Design the piece that joins a gearmotor to the drive wheel of a small tracked robot. We need 6,000 a year.

Measure outward along the shaft from the motor's mounting face. The motor's boss ends at 2.5 mm. Its 4 mm shaft ends at 14.5, and the last 10 mm have a flat, 3.5 over the flat. Two screw heads, 5.6 across, stand 8.5 either side of the shaft and reach 3.9 mm out.

The wheel is two plates. The inner one lies from 13.55 to 15.05 and has a hexagon hole 8.2 across flats, which must receive the torque. The outer one starts at 29.05 and has a 3.2 mm centre hole for an M3 × 6 screw; it is 1.5 thick.

A blocked track brings 0.62 N m, and a hand on the robot up to 170 N across the wheel's middle. Pupils fit and remove the wheel with hexagon keys, indoors.

The inner plate asks for a hexagon, so I start from 8 mm hexagon bar in free-cutting brass, C360, and only saw, turn, drill and tap it. The flats then carry the torque with 0.2 mm of play and no milling.

It is 25.5 mm long, from 1.05 mm beyond the motor's boss to the outer plate. Its corners pass the motor's screw heads by about 1 mm. The 4 mm bore is 12.5 deep and takes 10.95 mm of shaft, so the shaft never bottoms. The far end has M3 thread 6.5 deep for the plate's screw, which uses 4.5 of it.

An M3 set screw, 4.5 mm from the inner end, bears on the shaft's flat. At 0.62 N m the flat levers against the screw's tip, about 1.0 mm off centre, with some 620 N. Over half the cylinder of its 2 mm of thread, that is 66 MPa in shear. The 170 N, 14 mm beyond this screw, bend the bar with about 65 MPa. Brass bears both.

CAD program (CadQuery, mm):

```python
"""Coupling. z = 0 is its inner end, 3.55 mm outward from the motor's mounting face; z points outward."""

import math
import cadquery as cq

COUPLING_AF, COUPLING_L = 8, 25.5
COUPLING_BORE, COUPLING_THREAD = 12.5, 6.5  # depths
PILOT_D, PILOT_DEPTH, TAP_DRILL = 3.8, 13.2, 2.5
SET_SCREW_AT = 4.5  # from the coupling's inner end; the wall gives 2 of thread, which bears three times a stalled motor's push
CHAMFER = 0.4
COUPLING_CORNER = COUPLING_AF / 2 / math.cos(math.radians(30))
COUPLING_BEVEL = 0.7
SHAFT_D = 4

corner, bevel = COUPLING_CORNER, COUPLING_BEVEL

# the bore takes the motor's 4 mm shaft; M3 in the other end
turned = (
    cq.Workplane("XZ")
    .polyline([
        (SHAFT_D / 2 + CHAMFER, 0), (corner - bevel, 0), (corner + 0.1, bevel + 0.1), (corner + 0.1, COUPLING_L - bevel - 0.1),
        (corner - bevel, COUPLING_L), (1.7, COUPLING_L), (1.5, COUPLING_L - 0.2), (1.5, COUPLING_L - COUPLING_THREAD),
        (TAP_DRILL / 2, COUPLING_L - COUPLING_THREAD), (TAP_DRILL / 2, PILOT_DEPTH + 0.4), (PILOT_D / 2, PILOT_DEPTH), (PILOT_D / 2, COUPLING_BORE),
        (SHAFT_D / 2, COUPLING_BORE), (SHAFT_D / 2, CHAMFER),
    ])
    .close()
    .revolve(360, (0, 0, 0), (0, 1, 0))
)

# M3 for the set screw
set_screw = cq.Workplane("XZ").center(0, SET_SCREW_AT).circle(1.5).extrude(-COUPLING_AF)

coupling = (
    cq.Workplane("XY")
    .polygon(6, 2 * corner)
    .extrude(COUPLING_L)
    .intersect(turned)
    .cut(set_screw)
)

result = coupling
```
